- Drives the gear wheel that turns an artificial hand.
- Datum: the motor's front face, z = 0, on the motor shaft's axis.
- Motor shaft: 3 mm with a flat 1 mm from the axis, the flat starting at z = 2, the shaft ending at z = 10.
- Wheel: 32 teeth, module 0.5, 5 mm wide, from z = 7 to 12, 12 mm from the axis.
- Two bronze bearings, 5 mm bore, at z = 1.9 to 4.9 and 12.4 to 15.4.
- Worst load: 1.1 N m on the shaft, when a slip clutch beyond the wheel lets go. Speed 50 rpm.
- The small motor's shaft should carry no side load.
- Sixty a year.

The centre distance of 12 mm asks for 16 teeth. At 1.1 N m they push with 275 N at 4 mm radius, about 390 MPa at the tooth's foot. So the piece is hobbed from 16MnCr5 and case hardened.

Those 275 N would bend a 3 mm motor shaft. I therefore give the pinion a 4.96 mm hub on each side of the teeth, running in the two bearings, and the shaft only has to turn it. The teeth lie from z = 7.2 to 12.2, almost up to the far bearing. Both hubs are thinner than the 6.75 mm root circle, so the hob can run out at either end.

The bore is 3 mm with a flat. It is broached only up to z = 10.5, just past the shaft's end. Beyond that it is drilled to 3.2 mm, which shortens the broach's cut. That leaves 0.98 mm of wall in the hub next to the motor and 0.88 mm in the far one.

The part in CadQuery (millimetres):

```python
"""Wrist pinion."""

import math
import cadquery as cq


def polar(radius, angle):
    return (radius * math.cos(math.radians(angle)), radius * math.sin(math.radians(angle)))


RUN = 0.04
FINE_MODULE = 0.5
PINION_TEETH = 16
BACKLASH = 0.04
WRIST_MOTOR = dict(shaft=3)
WRIST_PINION = dict(span=(2.1, 15.2), teeth=(7.2, 12.2), hub=5, bore=WRIST_MOTOR["shaft"], driven=10.5)  # from the motor's face; it runs in a bush at each end
FAR = 500


def flatted(d):
    """The section of a shaft with its flat toward +x."""
    flat = shaft_flat(d)
    y = math.sqrt(d * d / 4 - flat * flat)
    return cq.Workplane("XY").moveTo(flat, y).threePointArc((-d / 2, 0), (flat, -y)).close()


def shaft_flat(d):
    return d / 2 - (0.5 if d < 8 else 1)


def gear_radii(module, teeth):
    return module * (teeth / 2 - 1.25), module * (teeth / 2 + 1)


def gear(module, teeth, z=0):
    """Involute teeth of 20 degrees, one of them on +x."""
    (root, tip), pressure = gear_radii(module, teeth), math.radians(20)
    base = module * teeth / 2 * math.cos(pressure)

    def involute(a):
        return math.tan(a) - a

    def half(r):
        return math.degrees((math.pi / 2 - BACKLASH / module) / teeth + involute(pressure) - involute(math.acos(min(base / r, 1))))

    foot = max(base, root + 0.4 * module)
    middle = (foot + tip) / 2
    outline = cq.Workplane("XY", origin=(0, 0, z)).moveTo(*polar(foot, -half(foot)))
    for k in range(teeth):
        angle = 360 * k / teeth
        outline = (
            outline
            .threePointArc(polar(middle, angle - half(middle)), polar(tip, angle - half(tip)))
            .threePointArc(polar(tip, angle), polar(tip, angle + half(tip)))
            .threePointArc(polar(middle, angle + half(middle)), polar(foot, angle + half(foot)))
            .threePointArc(polar(root, angle + 180 / teeth), polar(foot, angle + 360 / teeth - half(foot)))
        )
    return outline.close()


def pinion(span, teeth, hub, bore, driven):
    toothed = gear(FINE_MODULE, PINION_TEETH, teeth[0]).extrude(teeth[1] - teeth[0])
    barrel = cq.Workplane("XY", origin=(0, 0, span[0])).circle((hub - RUN) / 2).extrude(span[1] - span[0])
    relief = (
        cq.Workplane("XZ")
        .polyline([(0, driven - 0.3 * bore), (bore / 2 + 0.1, driven), (bore / 2 + 0.1, FAR), (0, FAR)])
        .close()
        .revolve(360, (0, 0), (0, 1))
    )
    return (
        toothed.union(barrel)
        .cut(flatted(bore).extrude(FAR))
        .cut(relief)  # shortens the broach's cut
    )


result = pinion(**WRIST_PINION)
```
